Design the sheet that is stacked 14.7 mm high to make the toothed core of a 24-slot motor. A rotor with 28 poles, 61 mm over its magnets, turns inside it, and the core is glued into a rim of magnetic stainless steel 430 with an 83.4 mm bore and a 0.8 mm wall. Each tooth carries about 65 µWb at up to 710 Hz and is wound with 15.5 turns of 0.78 mm wire by a needle 1.6 mm thick, which enters from the bore. End caps locate on the core by six 1.1 mm pegs, on tooth centre lines every 60°, on an 80.2 mm circle that may scatter by a few tenths with shrinkage. At 5 N m peak the teeth share 161 N. We need 210,000 sheets a year.

At 210,000 a year a progressive die pays for itself. The sheet is M270-35A, 0.35 mm thick, so 42 make the stack; thinner sheet would lose less at 710 Hz but take more strokes.

The bore is 62 mm, for a 0.5 mm gap to the magnets. The tooth stem is 3.8 mm wide, which puts 65 µWb at 1.2 T and leaves room for the winding's own field. The yoke is thinnest behind the middle of a slot, at 1.24 mm. Half a tooth's flux would bring it to 1.8 T there by itself, so it leans on the steel rim. Flux that takes this way crosses the 0.04 mm of glue twice, so the rim carries only about a sixth of it, at 0.5 T, and the yoke keeps about 1.5 T. At speed, eddy currents in the solid rim leave more of it to the yoke. The 2.5 mm slot opening passes the needle with 0.45 mm a side. Slot corners are rounded to 0.4 mm and the back corners of the tips to 0.2 mm.

The outside is 83.32 mm, which leaves 0.04 mm a side for glue. The six key holes are oblong, 1.2 mm wide and 1.5 mm along the radius. Their flanks centre and clock a cap with 0.05 mm a side, while their length takes the scatter of the peg circle.

The part in build123d (millimetres):

```python
"""Lamination. One sheet of the core."""

import functools
import math
from build123d import *

BORE_D = 62
TEETH = 24
TOOTH_PITCH = 360 / TEETH
SLOT_OPENING = 2.5
LAMINATION_T = 0.35
STEM_W = 3.8
TIP_BACK = 31.9  # from the axis along a tooth, to the back of its tip
SLOT_FLOOR = 40.07  # from the axis along a tooth, to the yoke
SLOT_CORNER_R = 0.4
TIP_CORNER_R = 0.2
KEY_HOLES, KEY_HOLE_W, KEY_R = 6, 1.2, 40.1  # in the roots of teeth, for the stacking pins and then the caps' pegs
KEY_HOLE_L = 1.5  # oblong along the radius: the flanks centre and clock a cap, and the length takes the scatter of its shrinkage
SLEEVE_BORE_D = 83.4
CORE_D = SLEEVE_BORE_D - 0.08  # leaves the bond line


def turned(angle, x, y=0, z=0):
    """The point (x, y, z), turned about the motor's axis."""
    return Vector(x, y, z).rotate(Axis.Z, angle)


def on_tooth(along, aside):
    """A point of the slot that lies on +X, measured along and aside from the tooth on its clockwise side."""
    point = turned(-TOOTH_PITCH / 2, along, aside)
    return point.X, point.Y


def ring_places(radius, angles):
    return [Rot(0, 0, angle) * Pos(radius, 0) for angle in angles]


def tooth_angles(count):
    """That many teeth, evenly spaced."""
    return [TOOTH_PITCH / 2 + k * 360 / count for k in range(count)]


def slot_wall():
    """Corners of a slot's clockwise half, from behind the tooth tip to the middle of the floor."""
    return [on_tooth(TIP_BACK, STEM_W / 2), on_tooth(SLOT_FLOOR, STEM_W / 2), (SLOT_FLOOR / math.cos(math.radians(TOOTH_PITCH / 2)), 0)]


def slot_outline():
    """Corners (x, y, radius) of a slot's punch, which runs on into the bore."""
    lean = math.radians(TOOTH_PITCH / 2)
    neck = (TIP_BACK - SLOT_OPENING / 2 * math.sin(lean)) / math.cos(lean)
    half = [(BORE_D / 2 - 1, -SLOT_OPENING / 2, TIP_CORNER_R), (neck, -SLOT_OPENING / 2, TIP_CORNER_R), *[(x, y, SLOT_CORNER_R) for x, y in slot_wall()]]
    return half + [(x, -y, r) for x, y, r in half[-2::-1]]


@functools.cache
def slotted_disc():
    with BuildSketch() as slot:
        Polygon(*[corner[:2] for corner in slot_outline()], align=None)
        for x, y, radius in slot_outline():
            fillet(slot.vertices().sort_by_distance((x, y, 0))[0], radius)
    with BuildSketch() as disc:
        Circle(CORE_D / 2)
        with PolarLocations(0, TEETH):
            add(slot.sketch, mode=Mode.SUBTRACT)
    return disc.sketch


with BuildPart() as lamination:
    extrude(slotted_disc(), LAMINATION_T)
    Hole(BORE_D / 2)
    with BuildSketch():
        with Locations(*ring_places(KEY_R, tooth_angles(KEY_HOLES))):
            SlotOverall(KEY_HOLE_L, KEY_HOLE_W)
    extrude(amount=LAMINATION_T, mode=Mode.SUBTRACT)

result = lamination.part
```
